Four of these pins hang the legs on a hand-posed toy horse, 600,000 a year, and each must let its ABS leg turn, hold it against 0.055 N m, and never come out, even when a sideways pull on the hoof puts 905 N along it. The cap sits in a 21 mm recess of the leg, where raised marks 0.8 mm high leave it a circle of 15.1 mm. Measured inward from the cap's seat, the leg ends at 12 mm, a bearing ring takes 0.2 mm and the torso's boss ends at 18.7 mm, with a face 13 mm across that is reached from inside before the torso closes and has four notches 1 mm wide and 0.8 mm deep. The hole narrows from 8.15 mm at the seat to 7.82 mm at the boss's end, and three crush ribs in the leg, 6 to 10 mm down, leave a circle of 7.7 mm.

One piece has to be axle, brake and rivet. Acetal slides well on ABS and its end can be staked with ultrasound, so nothing can unscrew.

The cap is 14.5 mm across and dished, and bears only on a rim 1 mm wide. It is held sprung by 0.05 mm while the end is staked. The new head forms wherever the stack happens to end, so tolerances don't change the clamping, and the cap stays a spring that presses leg and torso together.

The stem tapers from 8 mm with the hole. It is cored to about 4.4 mm at the end, for even cooling and so that a tube, not a solid bar, is rolled over. At that end 905 N gives 29 MPa. The head is 11 mm across and 1.8 mm high, and presses on the boss at about 19 MPa. Its four lugs flow into the notches and stop the pin turning. A pocket in the cap's rim keeps the gate's stub clear of the leg.

The model, in CadQuery:

```python
"""Large pin. As staked: the end of its tube is rolled over the boss inside the torso."""

import math
import cadquery as cq

DRAFT = 1
PLAY = 0.2  # between faces that pass each other
LEAD = 0.3  # lead-in chamfers
ROOT_R = 0.3  # at the root of a pin or spigot
SEAT = 27  # half the torso's width where the legs lie on it
LARGE_STEM = (8, 11, 1.8)
LARGE_STEM_BORE = 4.4
PRELOAD, CAP_DISH, CAP_RIM = 0.05, 0.1, 1  # how far a cap's rim is sprung, the room under the cap, the rim's width
GATE_POCKET_W, GATE_POCKET_DEEP = 2, 0.4  # in a cap's rim, so that the gate's vestige clears the link that turns round it
LUG_W, LUG_H = 1, 0.8
LARGE_CAP_D, LARGE_CAP_T, CAP_BOSS_D, CAP_SLOT_W, CAP_SLOT_DEEP = 14.5, 2.7, 10.5, 2, 0.9
RECESS_FLOOR = 12
SEAT_BOSS_FACE = 20.5


def stem_r(stem, depth):
    """A pin's radius that far under its cap."""
    return stem[0] / 2 - depth * math.tan(math.radians(DRAFT / 2))


def lugs(stem, face):
    """The four lugs of a staked head."""
    length = stem[1] - 2 * LEAD
    plane = cq.Workplane("XY", origin=(0, 0, face))
    return plane.rect(length, LUG_W).extrude(LUG_H).union(plane.rect(LUG_W, length).extrude(LUG_H))


LARGE_CAP_AT = SEAT + PLAY + RECESS_FLOOR
LARGE_REACH = LARGE_CAP_AT - SEAT_BOSS_FACE


def cap_and_stem(cap_d, top, stem, length):
    """A cap that bears on its rim alone, with that profile on top and a pocket for the gate, and a stem with a radius at its root."""
    r = cap_d / 2
    profile = [
        (0, -length),
        (stem_r(stem, length), -length),
        (stem_r(stem, -CAP_DISH), CAP_DISH),
        (r - CAP_RIM - LEAD, CAP_DISH),
        (r - CAP_RIM, -PRELOAD),
        (r, -PRELOAD),
        *top,
        (0, top[-1][1]),
    ]
    pin = (
        cq.Workplane("XZ")
        .polyline(profile)
        .close()
        .revolve(360, (0, 0, 0), (0, 1, 0))
        .edges("%CIRCLE")
        .filter(lambda e: 0 < e.Center().z < 2 * CAP_DISH)
        .sort(lambda e: e.radius())[0]
        .fillet(ROOT_R)
    )
    pocket = (
        cq.Workplane("XY", origin=(0, r, top[-1][1]))
        .rect(GATE_POCKET_W, 2 * GATE_POCKET_DEEP)
        .extrude(-(top[-1][1] + PRELOAD), taper=DRAFT)
    )
    return pin.cut(pocket)


def plain_large_pin(length):
    """A large pin without its head and bore, with a stem of that length."""
    r, boss = LARGE_CAP_D / 2, CAP_BOSS_D / 2
    top = [
        (r - 0.1, LARGE_CAP_T - 0.9),
        (r - 0.5, LARGE_CAP_T - 0.5),
        (boss + 0.2, LARGE_CAP_T - 0.5),
        (boss - 0.2, LARGE_CAP_T),
        (1, LARGE_CAP_T + 0.25),
    ]
    slot = (
        cq.Workplane("XY", origin=(0, 0, LARGE_CAP_T + 1))
        .rect(CAP_BOSS_D - 1.5, CAP_SLOT_W)
        .extrude(-(1 + CAP_SLOT_DEEP), taper=3)
    )
    return cap_and_stem(LARGE_CAP_D, top, LARGE_STEM, length).cut(slot)


_, head, high = LARGE_STEM
end = cq.Workplane("XY", origin=(0, 0, -LARGE_REACH - high))

# The bore has its nominal diameter at the boss and widens toward the pin's end
bore = end.circle(LARGE_STEM_BORE / 2 + high * math.tan(math.radians(DRAFT / 2))).extrude(
    LARGE_REACH + high, taper=DRAFT / 2
)

result = (
    end.circle(head / 2)
    .extrude(high)
    .faces("<Z")
    .edges()
    .fillet(high / 2)
    .union(lugs(LARGE_STEM, -LARGE_REACH))
    .union(plain_large_pin(LARGE_REACH))
    .cut(bore)
)
```
